Two side plates, 286 mm apart, carry the pedal mechanism under a piano robot's floor. The positions are forward of the robot's middle and above the ground, in mm. Cross beams under the floor meet the plate at (−111, 313) and (111, 313), and nothing may rise above 323. Angle strips lie against the beams' outer faces, at −121 and 121, and hang down to 296; the plate must stay between them there. The pedal arms' shaft ends at (140, 162), and a round stay at (−52, 232). A bridge with the push solenoids is held at (24, 231) and (64, 231). Beams, shaft and stay have M6 threads in their ends, the bridge M5. Three cables, up to 5 mm thick, pass through each plate between the beams and the bridge. At the peak of a stroke the shaft pushes each plate forward with 220 N and up with as much as 160 N, while the bridge pulls back with 220 N. The plates are visible from the side, indoors. Ten a year are required.

The solenoid's push and the shaft's reaction are equal and opposite. If one plate holds both, that force closes inside it, and only the pedal's reaction goes up into the floor. So the plate runs in one piece from the beams past the bridge to the shaft.

It is laser-cut from 6 mm 6061. The arm down to the shaft is about 60 mm wide. At its root, by the bridge's front screw, the bending moment is greatest: 160 × 0.076 + 220 × 0.069 = 27 N m, or 27,300/3,600 = 8 MPa, so it hardly moves under a stroke.

Between the two beams and the bridge lies a large window for the cables. Its edges are broken after cutting, so that they don't chafe them. The holes are plain clearance, 6.6 and 5.5 mm, drilled after cutting, because all the threads are in the neighbours. The face is polished, since it shows.

The model, in CadQuery:

```python
"""Pedal hanger."""

import cadquery as cq

BASE_X = 127
SHEET = 3
WALL_X = BASE_X - SHEET
FLOOR_Z = 326  # underside of the robot's floor
PLATE = 6
PEDAL_X = 140
PEDAL_Z = 162
CRANK = (-30, 114)
BEAM = 20
BEAM_X, BEAM_Z = WALL_X - SHEET - BEAM / 2, FLOOR_Z - SHEET - BEAM / 2
STAY_AT = (-52, 232)
PUSH_PIN = (PEDAL_X + CRANK[0], PEDAL_Z + CRANK[1])
PUSH_X = 44
PUSH_HALF = 40
BRIDGE, BRIDGE_SCREW = (70, 10), 20
BRIDGE_Z = PUSH_PIN[1] - PUSH_HALF - BRIDGE[1]
CLEAR = {3: 3.4, 4: 4.5, 5: 5.5, 6: 6.6}
SIDES = (-1, 1)


def outline(*corners):
    """A plate through corners (x, y, radius)."""
    body = cq.Workplane("XY").polyline([c[:2] for c in corners]).close().extrude(PLATE)
    for x, y, r in corners:
        body = body.edges(cq.selectors.NearestToPointSelector((x, y, PLATE / 2))).fillet(r)
    return body


def make_pedal_hanger():
    x, top = BEAM_X + BEAM / 2, BEAM_Z + BEAM / 2
    plate = outline((-x, top, 2), (-x, 292, 20), (-60, 216, 20), (40, 212, 30), (140, 122, 26), (184, 166, 26), (88, 250, 20), (x, 296, 20), (x, top, 2))
    window = outline((-88, 294, 6), (-38, 240, 6), (52, 240, 6), (78, 294, 6))
    return (
        plate.cut(window)
        .faces(">Z").workplane(origin=(0, 0, 0))
        .pushPoints([(-BEAM_X, BEAM_Z), (BEAM_X, BEAM_Z), (PEDAL_X, PEDAL_Z), STAY_AT])
        .hole(CLEAR[6])
        .pushPoints([(PUSH_X + s * BRIDGE_SCREW, BRIDGE_Z + BRIDGE[1] / 2) for s in SIDES])
        .hole(CLEAR[5])
    )


result = make_pedal_hanger()
```
